In a small air gripper, this part takes up to 0.7 MPa on its front and pulls a rod back 3.4 mm in a 16 mm bore, against a spring; the rod has its own bearings. Distances count back from a washer clamped between rod and piston, with the jaws open: the rod's 5.97 mm spigot reaches 2.8 mm in, its last 1.3 mm turned down to 4.5 mm for a 4.5 × 1 mm O-ring that shuts the air off from the screw's hole, and is held by an M3 screw from behind, a 14 × 9 × 3 mm ring magnet lies just behind the washer, the 8.4 mm spring must bear at 5 mm, the rear cap is at 17.1 mm, and 1.5 mm air holes enter the bore at 5 and 15.7 mm. It carries a 12 × 16 × 2 mm lip seal between the two holes; 5,000 a year.

Everything here is round and concentric, so it is turned from 6061-T6 bar in two chuckings and anodised.

The rod's bearings guide it, so the land is 15.6 mm and floats 0.2 mm clear of the bore. Only the seal touches, in a groove 12 mm across and 2.4 mm wide. Either side of the land the piston drops to 14 mm, so neither air hole is covered at any point of the stroke.

A pocket 9 mm across and 8.2 mm deep takes the spring and the screw's head, which saves length. It leaves a 2 mm floor between the screw head and the 3 mm deep spigot seat.

The hub, 8.8 × 3.2 mm, centres the magnet and lets the washer clamp on metal, not on the magnet. At 13.2 mm overall, 17.1 − 3.4 − 13.2 = 0.5 mm stays free at the cap.

The model, in build123d:

```python
"""Piston. Z counts forward from the skirt; the washer, from which the brief counts back, lies at Z = 13.2."""

from build123d import *

LEAD_IN = 0.3  # at mouths and ends that are fitted together
SEAL_GROOVE_WIDTH = 2.4
PISTON_D = 15.6  # the rod's two bearings carry it clear of the bore
PISTON_LENGTH = 13.2  # the skirt is still 0.5 off the cap when the jaws meet
PISTON_RELIEF_D = 14  # keeps both orifices open
PISTON_LAND = (1.7, 7.1)
PISTON_GROOVE_Z, PISTON_GROOVE_D = 3.2, 12
HUB_D, HUB_LENGTH = 8.8, 3.2
SPIGOT_SEAT_D, SPIGOT_SEAT_DEPTH = 6, 3
PISTON_SCREW_HOLE = 3.4
SPRING_POCKET_D, SPRING_POCKET_DEPTH = 9, 8.2


def at(origin, normal):
    """A place on a face, with Z along its outward normal."""
    return Plane(origin=origin, z_dir=normal).location


relief, land, groove, hub, c = PISTON_RELIEF_D / 2, PISTON_D / 2, PISTON_GROOVE_D / 2, HUB_D / 2, LEAD_IN
groove_end, shoulder = PISTON_GROOVE_Z + SEAL_GROOVE_WIDTH, PISTON_LENGTH - HUB_LENGTH
with BuildPart() as piston:
    with BuildSketch(Plane.XZ):
        with BuildLine():
            Polyline((0, 0), (relief - c, 0), (relief, c), (relief, PISTON_LAND[0]), (land - c, PISTON_LAND[0]), (land, PISTON_LAND[0] + c),
                     (land, PISTON_GROOVE_Z), (groove, PISTON_GROOVE_Z), (groove, groove_end), (land, groove_end),
                     (land, PISTON_LAND[1] - c), (land - c, PISTON_LAND[1]), (relief, PISTON_LAND[1]), (relief, shoulder), (hub, shoulder),
                     (hub, PISTON_LENGTH - c), (hub - c, PISTON_LENGTH), (0, PISTON_LENGTH), close=True)
        make_face()
    revolve(axis=Axis.Z)
    with Locations(at((0, 0, 0), (0, 0, -1))):
        CounterSinkHole(SPRING_POCKET_D / 2, SPRING_POCKET_D / 2 + c, SPRING_POCKET_DEPTH, 90)
    with Locations((0, 0, PISTON_LENGTH)):
        CounterSinkHole(SPIGOT_SEAT_D / 2, SPIGOT_SEAT_D / 2 + c, SPIGOT_SEAT_DEPTH, 90)
        Hole(PISTON_SCREW_HOLE / 2)

result = piston.part
```
